Needed: 720,000 a year of the piece that keeps a coil off the front end of a stator tooth, and guides the wire as it is wound.

Measured from the stack's end face, radii from the motor's axis:
- Tooth 5 mm wide between a shoe at radius 16.2 (6.4 wide) and a flat yoke at 24.2.
- For the first 1.75 down, the steel tooth is only 3.3 wide and has no shoe. The yoke there is cut back to 25.05, out to 4.55 each side. A 1.4 hole sits at radius 22.
- Slot film, 0.125 thick, lies on both flanks and stands 0.3 above the end face. It also lines the shoe and the yoke, and stands 2 above the face there, from 0.35 beside the flank outward.
- Coil: 70 turns of 0.513 wire, six layers deep at the yoke and three at the shoe.
- At least 1.5 mm along any surface from wire to steel.
- Stay between radii 15.2 and 25.4 and within 5 above the face, to fit the potting mould.
- Winding at 120 C.

The wire must turn over the tooth's end without touching steel, and the part has to stay put before any wire holds it.

A saddle 0.8 mm thick covers the end, its long edges rounded so the wire doesn't kink. Skirts 0.8 thick drop 1.65 into the recess of the narrow sheets, flush with the tooth's flanks and under the film. From wire to steel the way down the skirts is then 0.3 + 1.65 = 1.95 mm. Behind the film at the yoke it is shorter: from the film's edge, 2.85 from the tooth's middle, to the steel at 4.55 is 1.7 mm, still over 1.5. The skirts and a 1.3 peg locate the part with 0.05 of play. Alone they wouldn't grip, and the part could drop off the stack before the first turn. So the peg has three ribs along its length, each 0.1 high at the root: at 1.5 across in the 1.4 hole, each is crushed there by 0.05 and holds the part on. They taper to 1.33 across at the tip, so the peg still enters freely.

Two walls keep the layers in place. The inner one is 2.8 high, about 0.6 above the third layer. The outer one is 3.5 high, level with the sixth, and 9 wide.

I mould it in PBT-GF30 V0, which stays stiff at 120 C. Walls, skirts and peg all run along the pull, so the mould needs no slides.

The model, in CadQuery:

```python
"""Insulator."""

import math
import cadquery as cq

SHEET = 0.35
END_LAYERS = 5
TOOTH_W, SHOE_W, SHOE_Y, YOKE_Y, SLOT_R = 5, 6.4, 16.2, 24.2, 0.35
PEG_Y = 22
PEG_HOLE_D = 1.4
RIB_W, RIB_CRUSH, RIB_TAPER = 0.25, 0.05, 3  # the peg's ribs, at their root
SADDLE_T, SKIRT_T, SKIRT_L, SKIRT_PLAY = 0.8, 0.8, SHEET * END_LAYERS - 0.1, 0.05
INNER_WALL = (0.8, 2.8)
OUTER_WALL = (9, 25.4, 3.5)
FILM = 0.125
LINER_LAP = 0.3


def tooth_cap(wall):
    """Sits on a tooth's end: a saddle for the wire between two guide walls, a skirt down each side of the end sheets, and a peg."""
    (width, radius, height), inner = wall, SHOE_Y - INNER_WALL[0]
    saddle = (
        cq.Workplane("XY")
        .center(0, (SHOE_Y + YOKE_Y) / 2)
        .rect(TOOTH_W, YOKE_Y - SHOE_Y + INNER_WALL[0])
        .extrude(SADDLE_T)
        .edges("|Y and >Z")
        .fillet(SADDLE_T - LINER_LAP - FILM)
    )
    inner_wall = (
        cq.Workplane("XY")
        .center(0, SHOE_Y - INNER_WALL[0] / 2)
        .rect(SHOE_W, INNER_WALL[0])
        .extrude(INNER_WALL[1])
    )
    corner_y = math.sqrt(radius**2 - (width / 2) ** 2)
    outer_wall = (
        cq.Workplane("XY")
        .moveTo(-width / 2, YOKE_Y)
        .lineTo(width / 2, YOKE_Y)
        .lineTo(width / 2, corner_y)
        .threePointArc((0, radius), (-width / 2, corner_y))
        .close()
        .extrude(height, taper=0.6)
    )

    side, top = TOOTH_W / 2, YOKE_Y + SKIRT_T
    profile = (
        cq.Sketch()
        .polygon([
            (side - SKIRT_T, inner), (SHOE_W / 2, inner), (SHOE_W / 2, SHOE_Y), (side, SHOE_Y), (side, YOKE_Y), (width / 2, YOKE_Y), (width / 2, top),
            (side - SKIRT_T, top), (side - SKIRT_T, inner),
        ])
        .vertices(">Y")
        .fillet(SLOT_R)
        .reset()
    )
    skirt = cq.Workplane("XY").placeSketch(profile).extrude(-SKIRT_L)

    peg = cq.Workplane("XY", origin=(0, PEG_Y, 0)).circle(PEG_HOLE_D / 2 - SKIRT_PLAY).extrude(-SKIRT_L)
    # three ribs on the peg, crushed in the hole, hold the cap on until it is wound
    ribs = (
        cq.Workplane("XY", origin=(0, PEG_Y, 0))
        .polarArray(PEG_HOLE_D / 2 + RIB_CRUSH - RIB_W / 2, 90, 360, 3)
        .rect(RIB_W, RIB_W)
        .extrude(-SKIRT_L, taper=RIB_TAPER)
    )
    return (
        saddle.union(inner_wall)
        .union(outer_wall)
        .union(skirt)
        .union(skirt.mirror("YZ"))
        .union(peg)
        .union(ribs)
    )


def make_insulator():
    return tooth_cap(OUTER_WALL)


result = make_insulator()
```
